Inside a robot's turret, one bracket has to hold a small circuit board and steady the cables that rise beside it. Datum: the turning axis, on the gear case's top face.

- Fixing: two M4 threads at (−57, 50) and (−50, 26).
- Board: 56 × 68 mm, on four M3 clinch standoffs for 4.2 mm holes, at x −124 and −76, y 23 and 83. Its underside is 8 mm above the datum face.
- Cables come up on the axis and need a tie near (−78, 5), about 53 mm up.
- A motor fills x −40 to 40, y 36 to 116.
- The surrounding floor rises at radius 163.
- The turret turns and stops hard; the air inside is dry.
- Quantity: 1,500 a year.

Board and cable tie need two surfaces at right angles, which one bend in 2 mm DC01 sheet provides. The blank is laser-cut with all its holes, bent on the brake and zinc-plated.

The floor runs from x −134 to −44. That clears the motor by 4 mm, and the rounded far corner stays about 3 mm inside the well. The post is 22 mm wide and 58 mm high. From its top a tongue 10 mm wide reaches 26 mm sideways beside the cables' path, so an ordinary tie goes round it.

Only the post is bent. Beside it the floor's edge steps back 2 mm from the bend, a full sheet thickness, so the sheet does not tear there. The inside bend radius equals the sheet's thickness.

That stepped edge, at y 17, lies 6 mm from the centres of the two standoffs at y 23. M3 clinch standoffs need about that much, or the sheet bulges at the edge and grips them poorly. A step of 4 mm would leave them only 4 mm, 2 mm too little.

The part in CadQuery (millimetres):

```python
"""Board tray."""

import cadquery as cq

CLEAR = {3: 3.4, 4: 4.5, 5: 5.5, 6: 6.6, 8: 9, 10: 11}  # ISO 273, medium

TRAY_TAPS = [(-57, 50), (-50, 26)]
t = 2
rear, front, right, left = -134, -44, 11, 90
post_rear, post_front = -66, -44
height, tongue, tongue_width = 58, 26, 10
BOARD_AT = (-100, 53)
BOARD_SPOTS = [(-24, -30), (24, -30), (24, 30), (-24, 30)]
STANDOFFS = [(BOARD_AT[0] + u, BOARD_AT[1] + v) for u, v in BOARD_SPOTS]
STANDOFF_D = 4.2  # M3 clinch standoffs, without their hexagon heads

TRAY_BEND, TRAY_EDGE = right + 2 * t, right + 3 * t  # the edge clears the bend by t, and the standoffs' centres by 6
TRAY_TIP, TRAY_TONGUE = post_rear - tongue, height - tongue_width
TRAY_FLOOR = [(front, TRAY_BEND), (front, left), (rear, left), (rear, TRAY_EDGE), (post_rear, TRAY_EDGE), (post_rear, TRAY_BEND)]
TRAY_POST = [(post_rear, 2 * t), (post_rear, TRAY_TONGUE), (TRAY_TIP, TRAY_TONGUE), (TRAY_TIP, height), (front, height), (front, 2 * t)]

floor = (
    cq.Workplane("XY")
    .polyline(TRAY_FLOOR).close()
    .extrude(t)
    .edges("|Z").edges("<X or >Y").fillet(4)
    .edges(cq.selectors.NearestToPointSelector((post_rear, TRAY_EDGE, t / 2))).fillet(1)
    .faces(">Z").workplane(origin=(0, 0, 0))
    .pushPoints(TRAY_TAPS).hole(CLEAR[4])
    .faces(">Z").workplane(origin=(0, 0, 0))
    .pushPoints(STANDOFFS).hole(STANDOFF_D)
)

bend = (
    cq.Workplane("XZ", origin=(0, TRAY_BEND, 0))
    .moveTo((post_rear + post_front) / 2, t / 2)
    .rect(post_front - post_rear, t)
    .revolve(90, (0, 2 * t, 0), (-1, 2 * t, 0))
)

post = (
    cq.Workplane("XZ", origin=(0, right, 0))
    .polyline(TRAY_POST).close()
    .extrude(-t)
    .edges("|Y").edges("<X").fillet(2)
    .edges(cq.selectors.NearestToPointSelector((post_rear, right + t / 2, TRAY_TONGUE))).fillet(2)
    .edges(cq.selectors.NearestToPointSelector((front, right + t / 2, height))).fillet(3)
)

result = floor.union(bend).union(post)
```
